Job: close the top of a robot's column, hold the bearings of the arm's spindle and carry the motors hanging below. Zero is the column's top face; up is positive.

- Column: 163 mm outside, 149 mm bore, six M3 threads on a 155 mm circle from 30°.
- Bearings: two of 60 × 78 × 10 mm with a 10 mm spacer between; top at 19 mm. The pair can come up to 0.5 mm under its width, so it is measured in its seat and shimmed from below by 0.5 to 1 mm; 0.5 mm is drawn. Then comes a retaining ring, 100 mm outside, with six M3 screws on an 89 mm circle from 0°. The stack must stand 0.04 mm proud for clamping.
- Motor housing: top face at -4 mm, 115 mm bore, four M4 screws from below on a 125 mm circle from 0°.
- Turning parts: an 84 mm spindle flange with its underside at 23 mm; the arm's underside at 28 mm.

Loads: 8 N m of tilt, 6 N m of motor reaction, 50 N hanging. Visible, in a clean room. 150 a year.

Three fits must share one axis: column, bearings and motor housing. I turn the bearing seat and both pilots in one chucking from 6061, then anodise it black.

The 78 mm seat runs from a 73 mm lip at 19 mm down to -11.46 mm. That is 30.46 mm for a 30.5 mm stack, which gives the 0.04 mm to clamp. That holds for bearings of full width; a narrower pair needs a shim thicker by what it lacks, or its outer rings stay loose. The 100 mm boss leaves 4 mm of metal on each side of the retainer's M3 threads.

A 148.9 mm spigot enters the column. A closer one, 114.97 mm, centres the motor housing, because the motor's air gap depends on it.

The top is at 27.5 mm, 0.5 mm under the arm. An 86 mm recess clears the spindle flange by 1 mm all round and below. Tilt puts about 2 × 8 / (6 × 0.0775) = 34 N on the worst column screw, so six M3 are ample. Six pockets, 16 mm deep, take out weight between the bearing wall and the screws.

The part in CadQuery (millimetres):

```python
"""Turret ring."""

import math
import cadquery as cq

PITCH = {2: 0.4, 2.5: 0.45, 3: 0.5, 4: 0.7, 5: 0.8, 6: 1, 8: 1, 10: 1}
CLEARANCE = {2: 2.2, 2.5: 2.9, 3: 3.4, 4: 4.5, 5: 5.5, 6: 6.6}
COUNTERBORE = {2: 4.2, 2.5: 4.8, 3: 6, 4: 7.6, 5: 9, 6: 11}
FIT = 0.03
WIDE_FIT = 0.1
EDGE = 0.4
LEAD_IN = 0.5
SHIM_T = 0.5
SHIM_NIP = 0.04
TURRET_D = 163
RING_H = 27.5
GAP = 0.5
COLUMN_BORE = 149
COLUMN_CIRCLE = 155
MAIN_BEARING = (60, 78, 10)
MAIN_SPACER = 10
RING_STEP = 4
RING_BOSS = 100
RING_POCKET = (104, 140, 16, 44)
RETAINER_CIRCLE = 89
MAIN_Z = -11
MAIN_TOP = MAIN_Z + 2 * MAIN_BEARING[2] + MAIN_SPACER
RING_FOOT = MAIN_Z - SHIM_T + SHIM_NIP
MAIN_LANDS = (65, 73)
SPINDLE_FLANGE = 84
SPINDLE_FLANGE_T = 6
SPINDLE_TOP = RING_H + GAP + 1
HOUSING_CIRCLE = 125
HOUSING_PILOT = 3
STAGE_ANGLE = -22.5
STAGE_TURN = 45
STATOR_D = 115


def polar(radius, angle):
    return radius * math.cos(math.radians(angle)), radius * math.sin(math.radians(angle))


def bolt_circle(d, count, start=0):
    return [polar(d / 2, start + 360 * k / count) for k in range(count)]


def half_section(*corners):
    """The section of a turned piece, from corners (diameter, z) or (diameter, z, chamfer)."""
    points = [cq.Vector(c[0] / 2, c[1]) for c in corners]
    outline = []
    for k, corner in enumerate(corners):
        point = points[k]
        if len(corner) == 3:
            for neighbour in (points[k - 1], points[(k + 1) % len(points)]):
                outline.append(point + (neighbour - point).normalized() * corner[2])
        else:
            outline.append(point)
    return cq.Workplane("XZ").polyline(outline).close()


def tapped(body, points, z, size, depth):
    """Cut tapped holes upwards from a face at height z."""
    mouths = cq.Workplane("XY", origin=(0, 0, z)).pushPoints(points)
    threads = mouths.circle(size / 2).extrude(depth)
    drills = mouths.circle((size - PITCH[size]) / 2).extrude(depth + 2 * PITCH[size])
    return body.cut(threads).cut(drills)


COLUMN_SCREWS = bolt_circle(COLUMN_CIRCLE, 6, 30)
HOUSING_SCREWS = bolt_circle(HOUSING_CIRCLE, 4, STAGE_TURN / 2 + STAGE_ANGLE)

spigot, pilot = COLUMN_BORE - WIDE_FIT, STATOR_D - FIT
inner, outer, depth, span = RING_POCKET
recess = SPINDLE_TOP - SPINDLE_FLANGE_T - 1
ring = half_section(
    (MAIN_BEARING[1], RING_FOOT, LEAD_IN), (RING_BOSS, RING_FOOT, EDGE), (RING_BOSS, -RING_STEP - HOUSING_PILOT),
    (pilot, -RING_STEP - HOUSING_PILOT, LEAD_IN), (pilot, -RING_STEP), (spigot, -RING_STEP, LEAD_IN), (spigot, 0),
    (TURRET_D, 0, 0.3), (TURRET_D, RING_H, 0.3), (SPINDLE_FLANGE + 2, RING_H, LEAD_IN), (SPINDLE_FLANGE + 2, recess),
    (MAIN_LANDS[1], recess), (MAIN_LANDS[1], MAIN_TOP), (MAIN_BEARING[1], MAIN_TOP),
).revolve(360, (0, 0, 0), (0, 1, 0))

# lightening pockets
mid_radius, end_radius = (inner + outer) / 4, (outer - inner) / 4
half_span = span / 2 - 6
pockets = cq.Workplane("XY", origin=(0, 0, RING_H))
for angle in range(0, 360, 60):
    first, last = angle - half_span, angle + half_span
    (x0, y0), (x1, y1) = polar(mid_radius, first), polar(mid_radius, last)
    dx0, dy0 = polar(end_radius, first - 90)
    dx1, dy1 = polar(end_radius, last + 90)
    pockets = (
        pockets.moveTo(*polar(inner / 2, first))
        .threePointArc(polar(inner / 2, angle), polar(inner / 2, last))
        .threePointArc((x1 + dx1, y1 + dy1), polar(outer / 2, last))
        .threePointArc(polar(outer / 2, angle), polar(outer / 2, first))
        .threePointArc((x0 + dx0, y0 + dy0), polar(inner / 2, first))
        .close()
    )
ring = ring.cut(pockets.extrude(-depth))

ring = (
    ring.copyWorkplane(cq.Workplane("XY", origin=(0, 0, RING_H)))
    .pushPoints(COLUMN_SCREWS)
    .cboreHole(CLEARANCE[3], COUNTERBORE[3], RING_H - 18, RING_H)
)
ring = tapped(ring, bolt_circle(RETAINER_CIRCLE, 6), RING_FOOT, 3, 7.5)
ring = tapped(ring, HOUSING_SCREWS, -RING_STEP, 4, 10)

result = ring
```
